- Lets the elbow's end stop of a robot give way between two rubber buffers, inside the arm.
- Datum: pivot axis, on the inner face of the arm's 6 mm skin; depth counts away from the skin, and the lever points to −x.
- Pivot: 8 mm pin, ending 19 deep. Round it the arm is solid down to a depth of 10.
- Stop: a stem of 22 × 14 with corners R4, centred at x = −74, comes through the skin to a depth of 8.2. It has two M6 threads, 11 apart along x.
- Buffers: 50.5 long when free, on walls at y = ±62, from x = −82 to −42; each must sit squeezed by 0.5.
- Pocket: x = −134 to −16, 25.5 deep to its cover; beyond, to x = 15, it is 36 wide.
- Swing ±12°; one buffer pushes with 2.7 kN, the pin with about 2 kN.
- Play to the skin: 0.2.
- 20 a year.

The buffers fix the width: walls at 62 mm, less 50 mm of squeezed buffer, leave a bar 24 mm wide. I mill it from 6061 flat bar, 110 mm long and 18 thick, with round ends.

The stem is let 8 mm into the top with 0.05 mm of play a side. The pocket's walls take the blow, and the two M6 screws from below hold the stem down, so that it can't tip.

Near the pivot the arm is solid to a depth of 10 mm, so the lever's eye is cut down to 8 mm and runs underneath. The pin presses on it with 2,000 N / (8 × 8) = 31 MPa, which aluminium bears easily. The step to the full thickness lies 20 mm from the pivot. At 12° of swing its corner still clears the pocket's end by 1 mm.

The pivot hole is Ø8.1, so the lever swings freely.

CAD program (CadQuery, mm):

```python
"""Stop lever. The pivot's axis is at x = 220; z = 0 is the lever's underside, at a depth of 18.2, and z rises toward the skin."""

import cadquery as cq

CLEAR = {3: 3.4, 4: 4.5, 5: 5.5, 6: 6.6, 8: 9}
POCKET_AT = (145, 0)
POCKET_SIZE = (118, 124)
PIVOT_AT = (220, 0)
PIVOT_D = 8
PIVOT_PLAY = 0.1
LEVER_SIZE = (110, 24, 18)
LEVER_EYE_T = 8
STEM_AT, STEM_SIZE, STEM_R, STEM_SUNK, STEM_PLAY, STEM_SCREW_PITCH = (146, 0), (22, 14), 4, 8, 0.05, 11  # the wedge is the end stop; its stem is let into the lever
WEDGE_SCREWS = [(STEM_AT[0] + way * STEM_SCREW_PITCH / 2, 0) for way in (-1, 1)]
LEVER_STEP_X = POCKET_AT[0] + POCKET_SIZE[0] / 2 - 4  # its eye is thinner from here on, and lies under the pivot's seat

length, width, high = LEVER_SIZE

eye_step = cq.Workplane("XY").box(length, length, high, centered=(False, True, False)).translate((LEVER_STEP_X, 0, LEVER_EYE_T))

stem_pocket = (
    cq.Workplane("XY")
    .box(STEM_SIZE[0] + 2 * STEM_PLAY, STEM_SIZE[1] + 2 * STEM_PLAY, STEM_SUNK, centered=(True, True, False))
    .edges("|Z")
    .fillet(STEM_R + STEM_PLAY)
    .translate((*STEM_AT, high - STEM_SUNK))
)

lever = (
    cq.Workplane("XY")
    .pushPoints([(PIVOT_AT[0] - (length - width) / 2, 0)])
    .slot2D(length, width)
    .extrude(high)
    .cut(eye_step)
    .cut(stem_pocket)
    .copyWorkplane(cq.Workplane("XY", origin=(0, 0, high)))
    .pushPoints(WEDGE_SCREWS)
    .hole(CLEAR[6])
    .pushPoints([PIVOT_AT])
    .hole(PIVOT_D + PIVOT_PLAY)
)

result = lever
```
